This part carries one outrunner motor on a drone's arm pod. Heights count along the motor's axis from the pod's face.

- Pod: four M6 threads on a 64 mm square. Three 8 mm phase leads come up about 37 mm off centre, through a 22 mm hole centred at 39 mm and lined with a sleeve of 20 mm bore. In the base, a sleeve grommet of 20 mm outside diameter guards them.
- Bearings: two, 20 × 42 × 12 mm, centred at 23 and 65 mm, with a 42 mm DIN 472 circlip above the upper one. Two 30 mm spacers stand between them, one for the outer rings and one for the inner.
- Under the lower bearing, a 26 mm retainer and its screw turn with the shaft, down to 8.6 mm.
- Stator: 110 mm bore, stack from 44 to 72 mm, windings 5 mm beyond each end, from 119 mm diameter outward. The magnets run 0.6 mm outside it.
- Rotor: a 164 mm ring from 40 mm upward; a 46 mm shaft flange from 78.5 mm.
- Loads: 565 N along the axis, either way, and 42 N m.
- Open to rain and dust. 1,600 a year.

A 0.6 mm air gap means that bearings and stator must share one axis. The base is therefore a single A356 investment casting, with the 41.98 mm bearing seat and the 109.94 mm stator seat cut in one set-up.

The lower bearing and the retainer need depth, so a foot 28 mm high lifts the 4 mm plate off the pod, and the bearing tower hangs through it to 14 mm above the pod's face. The tower ends at 75 mm, 3.5 mm short of the shaft's flange.

A 3 mm lip under the lower bearing takes thrust toward the pod; the circlip's groove takes thrust away from it. The lip's 36 mm opening clears the retainer.

The foot is a 3 mm skirt with a 14 mm wide boss at each screw. Peak torque puts 42 / (4 × 0.045) = 233 N on each. Two ribs tie the tower to the stator's ring, and a 20 mm hole passes the leads. The plate's rim is notched.

The two ribs split the well between the tower and the stator's ring into halves. A closed ring would hold rain there: one half has no other outlet below the ribs' tops, 28 mm up, and the other drains only through the leads' hole, into the pod. Six 5 mm holes through the ring therefore drain the well, three from each half. They are centred 3 mm above the plate and in line with every second notch, starting 30° from a rib, so that a drill reaches the ring through the notches. These holes alone don't keep the pod dry, as three round leads leave gaps in their grommet: once the leads are drawn through, the gaps are filled with neutral-cure silicone.

The skirt alone would leave the pod's lead hole partly open: the hole reaches 50 mm off centre, the skirt only 48 mm. Inside the hole's sleeve, that is a slot 1 mm wide and 9 mm long, which lets rain into the pod. A tab at the skirt's lower edge covers it, 2 mm out, 16 mm wide and 4 mm high; it ends 1 mm beyond the sleeve's bore.

The part in CadQuery (millimetres):

```python
"""Motor base. The pod's face is at Z = POD_H: take off 57 for the brief's heights."""

import cadquery as cq

POD_H = 57
PHASE_Y = 37
STATOR_LEAD_D = 20
MOTOR_D = 164
FOOT_SIZE = 96
MOTOR_SCREW = 32
BASE_PLATE_Z = (85, 89)
STATOR_BORE = 110
STATOR_Z = (101, 129)
BEARING_SIZE, BEARING_Z, TOWER_Z = (20, 42, 12), (74, 116), (71, 132)  # 6004
BEARING_SEAT = BEARING_SIZE[1] - 0.02
CLIP_GROOVE = (44.5, 1.85)  # DIN 472 for a 42 mm bore
WELL_DRAIN = (5, 3)  # diameter, and height of its axis above the plate
LEAD_TAB = (16, 2, 4)  # covers the pod's lead hole: width, reach beyond the skirt, height
CLEAR = {3: 3.4, 4: 4.5, 5: 5.5, 6: 6.6, 8: 9}


def level(z):
    return cq.Workplane("XY", origin=(0, 0, z))


def spun(profile):
    """Revolves (radius, height) corners about the Z axis."""
    return cq.Workplane("XZ").polyline(profile).close().revolve(360, (0, 0, 0), (0, 1, 0))


STATOR_SEAT = STATOR_BORE - 0.06
CLIP_Z = BEARING_Z[1] + BEARING_SIZE[2]
TOWER_LIP_D = 36


def motor_base_casting(stock=0.8):
    """Foot, plate, stator seat and bearing tower, with stock on the faces that are cut."""
    low, high = BASE_PLATE_Z
    bottom = POD_H - stock
    pads = level(bottom).polarArray(53.5, 45, 360, 4).slot2D(30, 14).extrude(low - bottom)
    hollow = (
        level(bottom)
        .rect(FOOT_SIZE - 6, FOOT_SIZE - 6)
        .extrude(low - bottom)
        .edges("|Z")
        .fillet(17)
        .cut(pads)
    )
    foot = (
        level(bottom)
        .rect(FOOT_SIZE, FOOT_SIZE)
        .extrude(low - bottom)
        .edges("|Z")
        .fillet(20)
        .cut(hollow)
    )
    tab = (
        level(bottom)
        .center(0, FOOT_SIZE / 2 + (LEAD_TAB[1] - 2) / 2)
        .rect(LEAD_TAB[0], LEAD_TAB[1] + 2)
        .extrude(LEAD_TAB[2] + stock)
    )
    slots = (
        level(POD_H - 2)
        .polarArray(61, 45, 360, 4)
        .rect(18, 9)
        .extrude(17)
        .edges("|Z")
        .fillet(4)
    )

    rim = MOTOR_D / 2
    notches = level(high + 0.5).polarArray(rim, 0, 360, 12).rect(10, 18).extrude(4.5)
    plate = spun(
        [(20, low), (rim, low), (rim, high + 4), (rim - 3, high + 4), (rim - 3, high), (20, high)]
    ).cut(notches)

    seat = STATOR_SEAT / 2
    stator_seat = spun(
        [
            (seat - 3.5, high),
            (seat + 2.5, high),
            (seat + 2.5, STATOR_Z[0] + stock),
            (seat + stock, STATOR_Z[0] + stock),
            (seat + stock, STATOR_Z[1]),
            (seat - 3.5, STATOR_Z[1]),
        ]
    )
    tower = level(TOWER_Z[0]).circle((BEARING_SIZE[1] + 9) / 2).extrude(TOWER_Z[1] - TOWER_Z[0])
    rib_x = (24 + seat - 2) / 2
    ribs = (
        level(high)
        .pushPoints([(rib_x, 0), (-rib_x, 0)])
        .rect(seat - 2 - 24, 3)
        .extrude(STATOR_Z[1] - 12 - high)
    )

    return (
        foot.union(tab)
        .cut(slots)
        .union(plate)
        .union(stator_seat)
        .union(tower)
        .union(ribs)
        .cut(level(TOWER_Z[0]).circle(TOWER_LIP_D / 2).extrude(70))
        .cut(level(BEARING_Z[0] + stock).circle(BEARING_SEAT / 2 - stock).extrude(70))
        .cut(level(low).center(0, PHASE_Y).circle(STATOR_LEAD_D / 2).extrude(high - low))
    )


bore, top = BEARING_SEAT / 2, TOWER_Z[1]
base = (
    motor_base_casting(0)
    .cut(level(CLIP_Z).circle(CLIP_GROOVE[0] / 2).circle(15).extrude(CLIP_GROOVE[1]))
    .cut(spun([(0, top - 0.5), (bore, top - 0.5), (bore + 0.5, top), (0, top)]))
    .cut(
        level(POD_H)
        .rect(2 * MOTOR_SCREW, 2 * MOTOR_SCREW, forConstruction=True)
        .vertices()
        .circle(CLEAR[6] / 2)
        .extrude(BASE_PLATE_Z[1] - POD_H)
    )
)
inside = STATOR_SEAT / 2 - 5
drain = (
    cq.Workplane("YZ", origin=(inside, 0, BASE_PLATE_Z[1] + WELL_DRAIN[1]))
    .circle(WELL_DRAIN[0] / 2)
    .extrude(10)
)
for turn in range(30, 360, 60):  # drains, drilled through every second notch
    base = base.cut(drain.rotate((0, 0, 0), (0, 0, 1), turn))

result = base
```
